Please design the upright plate that carries the engine end of a spraying helicopter's frame. Heights are from the frame floor, x from the centre line.

- It stands in a channel 220 mm wide inside. M5 screws enter from each side at heights 31 and 51; M6 landing-gear bolts come up through the floor at x = ±35 and ±90.
- A deck lies on it at height 102, with M5 screws at x = ±30. The deck is slotted from x = 51 to 119 on both sides.
- Two 20 mm tubes run through it at x = ±168, height 78, and must not slide. Each loads it with about 100 N.
- Two M8 engine bolts sit at x = 87.4 and -82.6, height 128. The engine's faces are 26 mm ahead of the plate, and each pushes down with 400 N in a hard landing.

It works outdoors, in mud. Yearly need: 120.

Everything here lies in one plane, so a flat plate does it: 6061-T6, laser-cut, with the edge threads drilled in a jig. The edge threads set the thickness. At 12 mm, an M6 thread keeps 3 mm of metal on each side.

Two horns rise through the deck's slots to the engine bolts. They are 48 mm wide at the deck and 22 mm at the top. The engine's push acts about 32 mm from the plate's middle: 400 × 32 = 12.8 N m. Across the bolt hole some 22 mm of width remains, which gives about 24 MPa.

The tubes pass through eyes of 20.3 mm with about 8 mm of metal around them. An M5 thread from above lets a screw bear on each tube and hold it.

A window of 176 × 56 mm with 16 mm corners takes out weight between the floor and the deck.

The model, in CadQuery:

```python
"""Front bulkhead. The frame floor lies at z = 337, so take 337 off z for the brief's heights; +x is the craft's left, -y is forward, and y = 0 is the middle of the plate."""

import math
import cadquery as cq


def both_sides(points):
    """Half an outline, completed by its mirror image across x = 0."""
    return [*points, *((-x, y) for x, y in points[::-1])]


SHAFT_Z = 588  # layshaft, tail shaft and tail rotor hub
MAST_LEAN = 2.5
SPUR_MODULE, SPUR_PINION_TEETH, SPUR_WHEEL_TEETH = 2, 18, 36
CRANK_DROP = SPUR_MODULE * (SPUR_PINION_TEETH + SPUR_WHEEL_TEETH) / 2
RAIL_X, RAIL_Z, RAIL_D = 168, 415, 20
PITCH = {3: 0.5, 4: 0.7, 5: 0.8, 6: 1, 8: 1.25, 10: 1.5, 12: 1.75}  # ISO 261 coarse
ENGINE_X = CRANK_DROP * math.sin(math.radians(MAST_LEAN))
ENGINE_Z = SHAFT_Z - CRANK_DROP * math.cos(math.radians(MAST_LEAN))
BULKHEAD_T = 12
TRAY_X = 110
FLOOR_Z = 337
TRAY_TOP = 398
TRAY_SCREW_ZS = (368, 388)
DECK_Z = 439
DECK_X = 126
DECK_SCREW_X = 30
ENGINE_FOOT_X = 85
ENGINE_FOOT_Z = -69
WINDOW_X, WINDOW_ZS = 88, (365, 421)  # in the bulkheads
LEG_BOLT_XS = (35, 90)


def tapped(body, face, points, d, depth, pitches=3):
    """A blind thread; its core hole goes so many pitches deeper."""
    body = body.copyWorkplane(face).pushPoints(points).hole(d, depth)
    return body.copyWorkplane(face).pushPoints(points).hole(d - PITCH[d], depth + pitches * PITCH[d])


def pair(value, middle=0):
    return middle - value, middle + value


x, eye, rim = TRAY_X - 0.1, RAIL_D, RAIL_D / 2 + 2 * BULKHEAD_T / 3
side = [
    (x, FLOOR_Z),
    (x, TRAY_TOP + 4),
    (RAIL_X - eye - 8, TRAY_TOP + 4),
    (RAIL_X - eye + 6, RAIL_Z - rim),
    (RAIL_X + rim, RAIL_Z - rim),
    (RAIL_X + rim, RAIL_Z + eye),
    (RAIL_X - eye, RAIL_Z + eye),
    (DECK_X + 4, DECK_Z),
]
horn = [(ENGINE_FOOT_X + 24, DECK_Z), (ENGINE_FOOT_X + 11, 480), (ENGINE_FOOT_X - 11, 480), (ENGINE_FOOT_X - 24, DECK_Z)]
top = [(a + ENGINE_X, b) for a, b in both_sides(horn)]

# Plate with its window
window = (
    cq.Workplane("XZ", origin=(0, BULKHEAD_T / 2, sum(WINDOW_ZS) / 2))
    .rect(2 * WINDOW_X, WINDOW_ZS[1] - WINDOW_ZS[0])
    .extrude(BULKHEAD_T)
    .edges("|Y")
    .fillet(16)
)
bulkhead = (
    cq.Workplane("XZ", origin=(0, BULKHEAD_T / 2, 0))
    .polyline([*side, *top, *((-a, b) for a, b in side[::-1])])
    .close()
    .extrude(BULKHEAD_T)
    .edges("|Y")
    .fillet(4)
    .cut(window)
)

# Rail eyes and engine feet, through the plate
front = cq.Workplane("XZ", origin=(0, -BULKHEAD_T / 2, 0))
bulkhead = (
    bulkhead.copyWorkplane(front)
    .pushPoints([(a, RAIL_Z) for a in pair(RAIL_X)])
    .hole(RAIL_D + 0.3)
    .copyWorkplane(front)
    .pushPoints([(a, ENGINE_Z + ENGINE_FOOT_Z) for a in pair(ENGINE_FOOT_X, ENGINE_X)])
    .hole(9)
)

# Tray screws
bulkhead = tapped(bulkhead, cq.Workplane("YZ", origin=(x, 0, 0)), [(0, z) for z in TRAY_SCREW_ZS], 5, 12)
bulkhead = tapped(bulkhead, cq.Workplane("ZY", origin=(-x, 0, 0)), [(z, 0) for z in TRAY_SCREW_ZS], 5, 12)

# Deck screws
bulkhead = tapped(bulkhead, cq.Workplane("XY", origin=(0, 0, DECK_Z)), [(a, 0) for a in pair(DECK_SCREW_X)], 5, 12)

# Rail screws
bulkhead = (
    bulkhead.copyWorkplane(cq.Workplane("XY", origin=(0, 0, RAIL_Z + RAIL_D)))
    .pushPoints([(a, 0) for a in pair(RAIL_X)])
    .hole(5, RAIL_D * 0.7)
)

# Leg bolts, from below
bulkhead = tapped(
    bulkhead,
    cq.Workplane("YX", origin=(0, 0, FLOOR_Z)),
    [(0, s * a) for s in (1, -1) for a in LEG_BOLT_XS],
    6,
    16,
)

result = bulkhead
```
